On a robot's turning table, a harness about 20 mm thick rises from the centre of the turning axis, bows over and comes down behind. This part holds both ends of the bow. Take the datum on the turning axis at the level of two M6 pads, with x forward, y left and z up. The pads are 19 mm across, face up, and lie at x −62 and −13, y −96.5. The harness must be tied upright near (5, 0, 140) and pointing down near (−100, −40, 60). A motor's side stands at y 35. The robot's cast arm, as it leans back, sweeps past at y −79 beside x 20, at y −84 beside x 12, and farther out behind that, above z 30. The harness tugs and twists as the table turns ±170°. Indoor factory air; 3,000 a year.

Two tie points face different ways and one foot carries both, so I fold a single piece from 4 mm S235 sheet, laser-cut and bent three times. The upright web stands at y −72 to −76. Set 4 mm farther out, it would need 4 mm less foot, but would leave only 4 mm from the web to the passing arm, and 2 mm at the front bend. Half a degree at the foot's bend (0.9 mm at that height), 0.3 mm of play at the screws and 1 mm on the arm's casting add up to 2.2 mm, and the arm would then strike the guide. Where the web stands, the gaps are 8 mm and about 5 mm, so the same errors still leave about 3 mm.

The foot turns outward, 69 mm wide, with two 6.6 mm holes. The front and rear flanges turn inward, toward the axis. The front one ends in a 16 mm wide tongue centred on y 0 and reaching z 152, so the tie at 140 has metal on both sides of it. It stops at y 8, 27 mm short of the motor. The rear flange has a second 16 mm tongue at y −40, cut free by a notch so that a tie can go round it.

All bends have a 4 mm inside radius, and the corners near the harness are rounded to 3 mm.

The model, in CadQuery:

```python
"""Cable guide.

Here x points forward, y up and z outward, away from the turning axis; the origin is the brief's (0, -72, 0).
"""

import math
import cadquery as cq

CLEARANCE = {3: 3.4, 4: 4.5, 5: 5.5, 6: 6.6, 8: 9, 10: 11}  # ISO 273 medium


def bend_allowance(thickness, angle=90):
    return math.radians(abs(angle)) * thickness * 1.38  # inner radius of one thickness, k = 0.38


def setback(thickness):
    """From a square bend's line to the flange's outer face."""
    return 2 * thickness - bend_allowance(thickness) / 2


BRACKET_THICK, TONGUE = 4, 16  # cable brackets, and the width of the tongues that ties go round
SETBACK = setback(BRACKET_THICK)
GUIDE_Y = -72  # the web's inner face; 4 farther out, the passing arm could strike the front bend
GUIDE_FOOT = (-72, -3)
GUIDE_TOE = 33
GUIDE_HOLES = (-62, -13)
GUIDE_GAUGE = 24.5
GUIDE_FRONT, GUIDE_REAR, GUIDE_LOW, GUIDE_HIGH, GUIDE_TIE, GUIDE_NOTCH = 20, -90, 36, 145, 140, 112

CORNER = 3
INNER, OUTER = BRACKET_THICK, 2 * BRACKET_THICK  # bend radii
TOP = GUIDE_TIE + 12
FLANGE = BRACKET_THICK - 2 * SETBACK  # level on a side flange where the flat reaches the web's overall length
FRONT_END = GUIDE_Y - TONGUE / 2
REAR_END = FLANGE - 21 - TONGUE

# web with its front and rear flanges
body = (
    cq.Workplane("XZ", origin=(0, GUIDE_LOW, 0))
    .moveTo(GUIDE_REAR, REAR_END)
    .lineTo(GUIDE_REAR, BRACKET_THICK - OUTER)
    .tangentArcPoint((OUTER, OUTER))
    .lineTo(GUIDE_FRONT - OUTER, BRACKET_THICK)
    .tangentArcPoint((OUTER, -OUTER))
    .lineTo(GUIDE_FRONT, FRONT_END)
    .lineTo(GUIDE_FRONT - BRACKET_THICK, FRONT_END)
    .lineTo(GUIDE_FRONT - BRACKET_THICK, -INNER)
    .tangentArcPoint((-INNER, INNER))
    .lineTo(GUIDE_REAR + OUTER, 0)
    .tangentArcPoint((-INNER, -INNER))
    .lineTo(GUIDE_REAR + BRACKET_THICK, REAR_END)
    .close()
    .extrude(-(TOP - GUIDE_LOW))
)

# top of the web, and the notch that leaves the front tongue
front_notch = (
    cq.Workplane("YZ")
    .polyline([
        (TOP + 8, GUIDE_Y + TONGUE / 2),
        (GUIDE_NOTCH, GUIDE_Y + TONGUE / 2),
        (GUIDE_NOTCH, FLANGE - 24),
        (GUIDE_HIGH, FLANGE - 16),
        (GUIDE_HIGH, 10),
        (TOP + 8, 10),
    ])
    .close()
    .extrude(100, both=True)
)

# sloping rear edge of the web, down to the top of the rear flange
rear_slope = (
    cq.Workplane("XY")
    .polyline([
        (-66, TOP + 8),
        (-66, GUIDE_HIGH),
        (GUIDE_REAR + 12, 74),
        (GUIDE_REAR - 10, 74),
        (GUIDE_REAR - 10, TOP + 8),
    ])
    .close()
    .extrude(60, both=True)
)

# slot beside the rear tongue
rear_slot = cq.Workplane("XY", origin=(GUIDE_REAR - 1, 52, FLANGE - 21)).box(
    BRACKET_THICK + 2, 30, 11, centered=False
)
body = body.cut(front_notch).cut(rear_slope).cut(rear_slot)

# foot, bent outward
foot = (
    cq.Workplane("YZ", origin=(GUIDE_FOOT[0], 0, 0))
    .moveTo(0, GUIDE_TOE)
    .lineTo(0, OUTER)
    .tangentArcPoint((OUTER, -OUTER))
    .lineTo(GUIDE_LOW, 0)
    .lineTo(GUIDE_LOW, BRACKET_THICK)
    .lineTo(OUTER, BRACKET_THICK)
    .tangentArcPoint((-INNER, INNER))
    .lineTo(BRACKET_THICK, GUIDE_TOE)
    .close()
    .extrude(GUIDE_FOOT[1] - GUIDE_FOOT[0])
)
body = body.union(foot)

# corners of the side flanges, the web and the foot
body = body.edges("|X").filter(lambda e: e.Center().z < -OUTER).fillet(CORNER)
body = body.edges("|Z").filter(lambda e: abs(e.Center().z - BRACKET_THICK / 2) < 1e-3).fillet(CORNER)
body = body.edges("|Y and >Z").fillet(CORNER)

holes = (
    cq.Workplane("XZ")
    .pushPoints([(x, GUIDE_GAUGE) for x in GUIDE_HOLES])
    .circle(CLEARANCE[6] / 2)
    .extrude(BRACKET_THICK + 1, both=True)
)

result = body.cut(holes)
```
